- The turning half of a rotary water joint, screwed to a hollow axle. 2,000 a year.
- Distances are from the housing's mouth; "in" is toward the water.
- Axle: 1/2 NPT male, 12 mm engaged, entering from outside.
- Gland: 15 mm bore, from 4.5 mm out to 9 mm in; leave 0.1 mm end play at its outer face.
- Thrust bearing: 15 mm bore, 9 to 13 mm in, backed by an M15 x 1 nut, 13 to 17.5 mm in.
- Seal: 12 x 2 O-ring, with a 1.2 mm PEEK back-up ring on the side toward the mouth, in a 15.3 mm groove, 19.5 to 23.3 mm in, in a 12.15 mm bore that ends 27.9 mm in.
- Water: 345 bar, 518 bar without yield, 40 L/min through at least 9 mm.
- Pressure pushes the stem outward with 3.9 kN.
- It has to be tightened and removed with a spanner.

The seal rubs on this part in water, so it is stainless 303, from cold-drawn bar for its higher yield.

The nose is the tight spot: a 9 mm passage inside an O-ring made for 12 mm. At 11.95 mm outside, the wall is about 1.5 mm and the hoop stress 125 MPa at 345 bar, 188 at 518. The water's own 52 MPa on the bore adds to the 188, so what counts for yield is 240. Annealed 303 may give way at 205; order the cold-drawn bar with a certified yield of at least 350. The same diameter squeezes the O-ring 16%. A 1.2 mm lead at the tip eases it through the ring, and the land is polished. It isn't hardened, so its wear has to be tested.

Behind the nose comes the M15 x 1 thread, then a 14.96 mm journal for bearing and gland. Land, thread and journal are cut in one chucking, so they run true together.

The head is 31 mm across and 23 mm long, enough for the 1/2 NPT socket. Six flats, 28.5 mm across and 10 mm long, take a 1 1/8 in spanner and still leave 3.7 mm outside the thread.

CAD program (CadQuery, mm):

```python
"""Swivel stem. z = 0 lies 56 mm in from the housing's mouth, and z runs outward."""

import cadquery as cq

NPT_D = 21.06
NPT_DEPTH = 15
NPT_DRILL = 18.6  # 18.3 is usual under a tap, but the lathe cuts no deeper thread
NPT_RELIEF = (20.6, 3)
SOCKET_DEPTH = 18
BODY_L = 56
GLAND_FLANGE = 4.5
GLAND_L = 9
WATERWAY_D = 9
HEAD_D, HEAD_L, HEAD_AF, HEAD_FLATS = 31, 23, 28.5, 10  # for a 1 1/8 in spanner
SHANK_D, NOSE_D, NOSE_Z, NOSE_LEAD, END_PLAY = 14.96, 11.95, 31, 1.2, 0.1
THRUST_WASHER = 1
NEEDLE_D = 2
NUT_H = 4.5
THRUST_Z = BODY_L - GLAND_L - 2 * THRUST_WASHER - NEEDLE_D
NUT_Z = THRUST_Z - NUT_H
HEAD_Z = BODY_L + GLAND_FLANGE + END_PLAY
STEM_END = HEAD_Z + HEAD_L


def turned(*outline):
    """Revolves (diameter, z) corners about z."""
    return (
        cq.Workplane("XZ")
        .polyline([(d / 2, z) for d, z in outline])
        .close()
        .revolve(360, (0, 0, 0), (0, 1, 0))
    )


def drilled(d, depth):
    """The room that a 118 degree drill leaves, from z = 0 down."""
    return turned((0, 0), (d, 0), (d, -depth), (0, -depth - 0.3 * d))


def npt_port():
    """A 1/2 NPT female port, from z = 0 down."""
    relief_d, floor = NPT_RELIEF[0], NPT_DEPTH + NPT_RELIEF[1] / 2
    return turned(
        (0, 0), (NPT_D + 1, 0), (NPT_D, -0.5), (NPT_D, -NPT_DEPTH),
        (relief_d, -NPT_DEPTH), (relief_d, -floor), (0, -floor),
    ).union(drilled(NPT_DRILL, SOCKET_DEPTH))


stem = turned(
    (WATERWAY_D, NOSE_Z + 0.5), (WATERWAY_D + 1, NOSE_Z), (NOSE_D - 0.9, NOSE_Z),
    (NOSE_D, NOSE_Z + NOSE_LEAD), (NOSE_D, NUT_Z), (SHANK_D - 1.4, NUT_Z),
    (SHANK_D, NUT_Z + 0.7), (SHANK_D, HEAD_Z), (HEAD_D - 1, HEAD_Z), (HEAD_D, HEAD_Z + 0.5),
    (HEAD_D, STEM_END - 1), (HEAD_D - 2, STEM_END), (WATERWAY_D, STEM_END),
)
stem = stem.cut(npt_port().translate((0, 0, STEM_END)))  # 1/2 NPT female, on the axle
flats = (
    cq.Workplane("XY", origin=(0, 0, STEM_END))
    .circle(HEAD_D)
    .polygon(6, HEAD_AF, circumscribed=True)
    .extrude(-HEAD_FLATS)
)
stem = stem.cut(flats)

result = stem
```
